A small boat's electronics lie under a lift-off hatch, which must keep out rain and spray.

- The seal sits between the hatch's flat underside and the flat top of a raised rim. Closed, they are 4.1 mm apart.
- Corners of the rim's foot, as half width/distance forward of the transom in mm: 106/328, 108/385, 90/461, 57/483, 0/486. Its flat top begins 6 mm inside that line.
- The opening's corners: 91/342, 93/385, 77/450, 62/460.
- Two hooks and one hand screw hold the hatch. The seal may push back with 80 N in all.
- It stays on the hatch when that is lifted off, and is opened several times a day.
- 150 a year.

The thin hatch bows between its three fastenings, so the seal must be soft and thick enough to follow it. I take soft closed-cell EPDM foam, 6 mm thick. Closing to 4.1 mm squeezes it by 32%, which leaves some squeeze where the hatch lifts.

The ring is 6 mm wide. Its edges lie 6.5 and 12.5 mm inside the rim's foot, so it starts just inside the flat and ends 1.5 mm short of the opening at the aft edge, the tightest place. About 600 mm of ring gives 3,600 mm². At 15 kPa for 25% squeeze that is 54 N, and nearly 70 N at 32%, within the 80 N.

It is laser-cut in one piece from self-adhesive sheet, so there is no butt joint to leak and no die to buy.

The model, in FreeCAD:

```python
"""Hatch gasket."""

import math

import FreeCAD as App
import Part
from FreeCAD import Vector

COAMING_PLAN = [(106, 328, 16), (108, 385, 180), (90, 461, 22), (57, 483, 22), (0, 486, 380)]
GASKET = (6.5, 12.5, 6)  # its edges inside the coaming's foot, thickness; soft closed-cell EPDM, 15 kPa at 25%


def plan(half, inset=0.0):
    """A face from the corners (x, y, radius) of its half, mirrored about the Y axis, its edge moved in by inset."""
    other = [(-x, y, r) for x, y, r in half if x]
    corners = half + other[::-1]
    points = [Vector(x, y, 0) for x, y, r in corners]
    arcs = []
    for i, (x, y, radius) in enumerate(corners):
        corner = points[i]
        before = (points[i - 1] - corner).normalize()
        after = (points[(i + 1) % len(points)] - corner).normalize()
        middle = (before + after).normalize()
        angle = before.getAngle(after) / 2
        centre = corner + middle * (radius / math.sin(angle))
        tangent = radius / math.tan(angle)
        scale = (radius - inset) / radius
        start = centre + (corner + before * tangent - centre) * scale
        end = centre + (corner + after * tangent - centre) * scale
        arcs.append((start, centre - middle * (radius - inset), end))
    edges = []
    for i, (start, mid, end) in enumerate(arcs):
        edges.append(Part.Arc(start, mid, end).toShape())
        edges.append(Part.LineSegment(end, arcs[(i + 1) % len(arcs)][0]).toShape())
    return Part.Face(Part.Wire(edges))


outer, inner, thickness = GASKET
gasket = plan(COAMING_PLAN, outer).extrude(Vector(0, 0, thickness))
gasket = gasket.cut(plan(COAMING_PLAN, inner).extrude(Vector(0, 0, thickness)))

result = gasket
Part.show(result)
```
